- End piece of a crush tube that stops a manipulator's swing. One sits on each end of the tube; 300 a year, plus spares after crashes.
- Datum: tube axis and the tube's end face.
- Tube: 19.05 mm outside, 16.1 mm bore, 35 mm long.
- The pocket round tube and both end pieces is 41.4 mm long between its cheeks and 30.2 mm high.
- A slot between the cheeks reaches from 7.5 mm below to 10.5 mm above the axis. Through it a hardened 16 mm pin strikes the part, leaning 19° to the tube's end face. The blow should fall within 3 mm of the axis.
- The struck part drives the tube; the one at the far end bears on the cheeks.
- Load: 6.3 kN in normal use, up to 20 kN once in a crash.

The same piece must take the pin at one end and rest on the cheeks at the other. A disc 30 mm across and 3 mm thick spans the slot, and two of them with the tube fill 41 of the pocket's 41.4 mm.

The disc's flat face is 26 mm across. Above the slot it rests on a sliver of only about 26 mm². I estimate that 8.3 kN of the 20 kN goes there, or 320 MPa. That calls for 42CrMo4, bought at 30 HRC so that nothing is hardened after turning.

A cone, 14 mm at its foot and 5 mm at its tip, stands 4 mm out through the slot. The leaning pin meets its tip 2.5 mm off the axis and just clears the disc's edge. The tip may dent; after a crash the cap is replaced with the tube.

A spigot of 15.7 × 1.5 mm centres the cap in the tube with 0.4 mm of play, short enough to leave the folding wall free.

The model, in build123d:

```python
"""Swing buffer cap. The origin is the middle of the face that bears on the tube."""

from build123d import *

LEAD_IN = 0.5
BUFFER_D = 19.05
BUFFER_WALL = 1.47
BUFFER_PLAY = 0.4
BUFFER_CAP_D, BUFFER_CAP_FACE, BUFFER_CAP_T, BUFFER_CAP_EDGE, BUFFER_SPIGOT, BUFFER_NOSE = 30, 26, 3, 1, 1.5, (14, 5, 4)  # the nose's foot, tip and height


def turned(profile):
    """A body of revolution about z, from (diameter, z) corners."""
    with BuildPart() as body:
        with BuildSketch(Plane.XZ):
            Polygon(*[(d / 2, z) for d, z in profile], align=None)
        revolve(axis=Axis.Z)
    return body.part


BUFFER_BORE = BUFFER_D - 2 * BUFFER_WALL
BUFFER_SPIGOT_D = round(BUFFER_BORE - BUFFER_PLAY, 1)

(foot, tip, height), d, t, edge = BUFFER_NOSE, BUFFER_CAP_D, BUFFER_CAP_T, BUFFER_CAP_EDGE
with BuildPart() as cap:
    add(turned([(0, -BUFFER_SPIGOT), (BUFFER_SPIGOT_D - 2 * LEAD_IN, -BUFFER_SPIGOT), (BUFFER_SPIGOT_D, LEAD_IN - BUFFER_SPIGOT), (BUFFER_SPIGOT_D, 0),
                (d, 0), (d, t - edge), (BUFFER_CAP_FACE, t), (foot, t), (tip, t + height), (0, t + height)]))

result = cap.part
```
